- Two jobs on one axis in a robot's wrist: it is the pivot on one side of the wrist bend, and it carries the shaft that drives the flange through that pivot.
- Datum: the outer face of the forearm's cheek; outward is positive, mm.
- Cheek: bore Ø35 H7, 0 to −6, four M3 threads on Ø44.
- Pivot bearing 6806 (30 × 42 × 7), pressed in the wrist: −17.5 to −10.5. The gear on the other side locates the wrist, so this bearing must slide.
- Drive shaft: Ø8, in two flanged bearings F688 (16 outside, flange 18 × 1.1), pressed on the shaft. Their flanges' inner faces are at −20.4 and 2.5.
- Pivot load: at most 43 N m of tilt over 55 mm, when the forearm rolls at peak torque; about 780 N. Belt load on the outer F688: 90 N at 5,000 rpm.
- Goes in from outside; 300 a year.

One turned sleeve does both jobs: the wrist swings on its outside and the drive shaft spins in its bore. All its diameters share one axis, so 6061 bar is turned in two set-ups and then drilled.

The outside shrinks inward, so that it can be pushed in from outside: a Ø51 flange on the cheek, Ø34.99 in the cheek's bore, Ø29.98 for the pivot bearing and a Ø24 end. The bearing slides on its seat, with 1 mm left before the shoulder, so the two sides of the wrist never fight each other.

The bore is Ø16.02 right through. The small bearings slide in, and no force of fitting goes through their balls. The sleeve is 22.9 mm long, exactly the distance between their flanges, which hold it between them and so locate the shaft without any ring or groove.

Where the Ø30 section begins, 780 N on a 4.5 mm lever stresses it by less than 2 MPa, so aluminium is ample.

The model, in CadQuery:

```python
"""J6 cross housing."""

import cadquery as cq

LEAD = 0.5
REGISTER = 0.01  # comes off the diameter of a pilot that fits its bore closely
TIGHT = 0.02
CLEAR = {3: 3.4, 4: 4.5, 5: 5.5}

# G14, a housed strain wave gear of the hat type
G14_INNER = 50
G14_INNER_CIRCLE = 44

B6806_BORE, B6806_WIDTH = 30, 7
F688_OUTSIDE = 16
SLIDING_HOUSING = F688_OUTSIDE + TIGHT  # G7: the outer ring goes in by hand, and can float
SLIDING_JOURNAL = B6806_BORE - TIGHT  # g6: the same for the inner ring

BEARING_FLANGE = 1.1
J5_WEB = 44
WRIST_BORE = 35
WRIST_FLANGE = 2.5
HUB_HALF = 33.5
MITRE_BACK = 22.5


def register(d):
    """The radius of a pilot that slides closely into a bore of d."""
    return (d - REGISTER) / 2


FLOAT = 1  # left at a floating bearing's shoulder, so that the gear alone locates the joint
CROSS_STEPS = [MITRE_BACK + BEARING_FLANGE - J5_WEB, HUB_HALF - B6806_WIDTH - J5_WEB, HUB_HALF + FLOAT - J5_WEB]

result = (
    cq.Workplane("XY")
    # wrist flange
    .circle(G14_INNER / 2 + 0.5)
    .extrude(WRIST_FLANGE)
    .edges("%CIRCLE")
    .chamfer(LEAD)
    # pilot in the wrist bore
    .faces("<Z")
    .workplane()
    .circle(register(WRIST_BORE))
    .extrude(-CROSS_STEPS[2])
    .faces("<Z")
    .edges()
    .chamfer(LEAD)
    # bearing journal
    .faces("<Z")
    .workplane()
    .circle(SLIDING_JOURNAL / 2)
    .extrude(CROSS_STEPS[2] - CROSS_STEPS[1])
    .faces("<Z")
    .edges()
    .chamfer(LEAD)
    # nose
    .faces("<Z")
    .workplane()
    .circle(12)
    .extrude(CROSS_STEPS[1] - CROSS_STEPS[0])
    .faces("<Z")
    .edges()
    .chamfer(LEAD)
    # bore
    .faces("<Z")
    .workplane()
    .hole(SLIDING_HOUSING)
    .edges("%CIRCLE")
    .edges(cq.selectors.RadiusNthSelector(0))
    .chamfer(0.3)
    # screw holes
    .faces(">Z")
    .workplane(origin=(0, 0, 0))
    .polarArray(G14_INNER_CIRCLE / 2, 45, 360, 4)
    .hole(CLEAR[3])
)
```
